- Keeps an oiled felt ring in place round a guide rod, at the mouth of an aluminium body. 10,000 a year.
- Depths are from the body's front face. The recess is 32 mm across, with a groove of 33 mm from 2 to 3.5 mm deep.
- The felt's upper side must be held at 3.5 mm deep; it pushes back lightly.
- The rod is 24.90 mm and must not touch the holder.
- Nothing may stand out of the body's face.
- It goes in by hand, without screws or glue, and can be prised out for a new felt.
- Oil, dust, -10 to 60 °C.

With no screws or glue, the holder must spring into the groove. I make it a split ring in acetal, which is springy and unharmed by oil.

Its barb is 32.8 mm across. To pass the 32 mm recess the ring must close by π x 0.8 = 2.5 mm, so the gap is 3.5 mm. The barb tapers from 31.4 mm, to start easily, and its square back catches under the groove's edge. The gap also gives a tool a place to prise.

At 3 mm high it ends 0.5 mm below the face, and its 26 mm bore clears the rod by 0.55 mm all round.

For moulding, the tool parts at the back of the barb, the widest point, so there is no undercut. The gate sits on a flat opposite the gap, 15.4 mm from the axis, where a scar of up to 0.5 mm stays inside the ring's own 31.9 mm diameter.

The part in CadQuery (millimetres):

```python
"""Felt holder. A split ring, its gap toward -x; its barb snaps into the guide bore's groove.

Its felt side is on z = 0, 3.5 deep in the body; z runs outward, to the body's front face at 3.5.
"""

import cadquery as cq

EDGE = 0.4  # broken edges
HOLDER_OD, HOLDER_ID, HOLDER_H = 31.9, 26, 3
HOLDER_GAP = 3.5  # the ring closes by about 2.5 of this as its barb goes in
BARB_D, BARB_TIP_D, BARB_H, BARB_LAND = 32.8, 31.4, 1.5, 0.25
GATE_FLAT_X = 15.4  # from the holder's axis: a gate scar of 0.5 on this flat stays inside the ring's diameter
UP = (True, True, False)


r, bore, barb = HOLDER_OD / 2, HOLDER_ID / 2, BARB_D / 2
holder = (
    cq.Workplane("XZ")
    .polyline([(bore, 0), (BARB_TIP_D / 2, 0), (barb, BARB_H - BARB_LAND), (barb, BARB_H), (r, BARB_H),
               (r, HOLDER_H), (bore + EDGE, HOLDER_H), (bore, HOLDER_H - EDGE)])
    .close()
    .revolve(360, (0, 0, 0), (0, 1, 0))
)
holder = holder.cut(cq.Workplane("XY", origin=(-r, 0, 0)).box(r, HOLDER_GAP, HOLDER_H, centered=UP))
# flat for the mould's gate, opposite the gap
holder = holder.cut(
    cq.Workplane("XY", origin=(GATE_FLAT_X, 0, 0)).box(r, BARB_D, HOLDER_H, centered=(False, True, False))
)

result = holder
```
